This is the front block of a robot's wrist. It joins the tool-roll motor and its reducer, and bolts to the wrist body, which swings between the forearm's prongs.

Datum: roll axis and the seam with the wrist body; plus is forward.

- Wrist body: 51 mm wide, about 70 mm high at the seam. M3 threads at y ±20.5, z ±25. Two 3 mm dowels at z ±27 stand 3.5 mm proud.
- Motor: behind the seam, face at 0. Pilot 20 × 2 mm, two M2.5 screws on a 28 mm circle at 45°, shaft end at +15.
- Reducer: 40 mm body, 17 mm long, four M2.5 threads on a 34 mm circle in its rear face. The shaft must end 9 mm inside that face.
- The swing axis lies at −28. Behind it the forearm leaves 53 mm; the wrist swings ±125°.
- Load: 3.3 N·m at peak about either axis, with 1 kg on the tool.
- Volume: 200 a year.

The shaft fixes the main size. It ends 15 mm ahead of the seam and 9 mm inside the reducer, so the floor between motor and reducer is 6 mm thick.

Motor and reducer must share one axis. The block is milled from 6061, with the 20 mm and 40 mm seats bored in line from the front.

The nose is 19 mm deep and slopes from about 70 mm high at the seam to 34 mm at the front. Its front corner then lies √(47² + 17²) = 50 mm from the swing axis, inside the 53 mm that the forearm leaves. A square block would reach 59 mm and strike it near full swing. The 40 mm seat breaks through the slopes over its last 3 mm; the floor and side walls hold the reducer.

The upper dowel hole locates the nose. The lower one is a slot with 1 mm of travel, which only sets the angle. Four M3 screws sit in deep counterbores on 4 mm of metal. At peak, 3.3 N·m over their 50 mm spacing is 66 N a pair.

CAD program (CadQuery, mm):

```python
"""Wrist nose. x runs forward along the roll axis from the swing axis, so the seam lies at x = 28; z is up."""

import math
import cadquery as cq

LEAD_IN = 0.5
PLAY = 0.02
DOWEL_SLOT_TRAVEL = 1  # of the slot for a dowel that only clocks a piece
WRIST_HALF, WRIST_R, WRIST_SEAM_X, WRIST_BLEND = 25.5, 37, 28, 12
WRIST_BROW_X = 26
NOSE_TIP = (47, 17)

SERVO_PILOT_D, SERVO_PCD = 20, 28
REDUCER_D, REDUCER_PCD = 40, 34
NOSE_FLOOR, NOSE_SCREW, NOSE_DOWEL_Z = 6, (20.5, 25), 27
CLEARANCE = {2.5: 2.9, 3: 3.4}
COUNTERBORE = {2.5: 5, 3: 6}
POINT_ANGLE = 140
DOWEL_D, DOWEL_DEPTH = 3, 4


def nose_body():
    """The nose's side outline from the seam forward, extruded across the wrist."""
    x, z = NOSE_TIP
    slope = math.atan2(WRIST_R - z, x - WRIST_BROW_X)
    # The blend between the wrist's flat top and the slope runs on past the seam
    centre_x = WRIST_BROW_X - WRIST_BLEND * math.tan(slope / 2)
    centre_z = WRIST_R - WRIST_BLEND
    start = math.asin((WRIST_SEAM_X - centre_x) / WRIST_BLEND)

    def blend(angle, way):
        return (centre_x + WRIST_BLEND * math.sin(angle), way * (centre_z + WRIST_BLEND * math.cos(angle)))

    middle = (start + slope) / 2
    return (
        cq.Workplane("XZ", origin=(0, WRIST_HALF, 0))
        .moveTo(*blend(start, -1))
        .threePointArc(blend(middle, -1), blend(slope, -1))
        .lineTo(x, -z)
        .lineTo(x, z)
        .lineTo(*blend(slope, 1))
        .threePointArc(blend(middle, 1), blend(start, 1))
        .close()
        .extrude(2 * WRIST_HALF)
    )


def bores():
    """The reducer's and the motor's bored seats, each with a lead-in at its mouth."""
    tip_x, floor = NOSE_TIP[0], WRIST_SEAM_X + NOSE_FLOOR
    reducer_r, pilot_r = REDUCER_D / 2, (SERVO_PILOT_D + PLAY) / 2
    return (
        cq.Workplane("XY")
        .polyline([
            (WRIST_SEAM_X, 0),
            (WRIST_SEAM_X, pilot_r + LEAD_IN),
            (WRIST_SEAM_X + LEAD_IN, pilot_r),
            (floor, pilot_r),
            (floor, reducer_r),
            (tip_x - LEAD_IN, reducer_r),
            (tip_x, reducer_r + LEAD_IN),
            (tip_x, 0),
        ])
        .close()
        .revolve(360, (0, 0), (1, 0))
    )


def dowel_hole():
    """Reamed hole for the upper dowel, with the drill's point beyond it."""
    r, core = DOWEL_D / 2, (DOWEL_D - 0.2) / 2
    reamed = WRIST_SEAM_X + DOWEL_DEPTH
    drilled = reamed + 1
    point = drilled + core / math.tan(math.radians(POINT_ANGLE / 2))
    z = NOSE_DOWEL_Z
    return (
        cq.Workplane("XZ")
        .polyline([(WRIST_SEAM_X, z), (WRIST_SEAM_X, z + r), (reamed, z + r), (reamed, z + core), (drilled, z + core), (point, z)])
        .close()
        .revolve(360, (0, z), (1, z))
    )


# Sketch planes with y and z as their coordinates
seam = cq.Workplane("YZ", origin=(WRIST_SEAM_X, 0, 0))
tip = cq.Workplane("YZ", origin=(NOSE_TIP[0], 0, 0))

nose = nose_body().cut(bores())

# Screws into the wrist body
depth = NOSE_TIP[0] - WRIST_SEAM_X
nose = (
    nose.copyWorkplane(tip)
    .rarray(2 * NOSE_SCREW[0], 2 * NOSE_SCREW[1], 2, 2)
    .cboreHole(CLEARANCE[3], COUNTERBORE[3], depth - 4, depth)
)

# Reducer's screws, with their heads sunk in the seam
nose = (
    nose.copyWorkplane(seam)
    .polarArray(REDUCER_PCD / 2, 0, 360, 4)
    .circle(CLEARANCE[2.5] / 2)
    .cutBlind(NOSE_FLOOR)
    .copyWorkplane(seam)
    .polarArray(REDUCER_PCD / 2, 0, 360, 4)
    .circle(COUNTERBORE[2.5] / 2)
    .cutBlind(2.7)
)

# Motor's tapped holes
nose = (
    nose.copyWorkplane(seam)
    .polarArray(SERVO_PCD / 2, 45, 360, 2)
    .circle(2.5 / 2)
    .cutBlind(NOSE_FLOOR)
)

# The upper dowel centres the nose. The lower one only clocks it, in a slot that points at the upper one.
nose = (
    nose.cut(dowel_hole())
    .copyWorkplane(seam)
    .pushPoints([(0, -NOSE_DOWEL_Z)])
    .slot2D(DOWEL_SLOT_TRAVEL + DOWEL_D, DOWEL_D, 90)
    .cutBlind(DOWEL_DEPTH)
)

result = nose
```
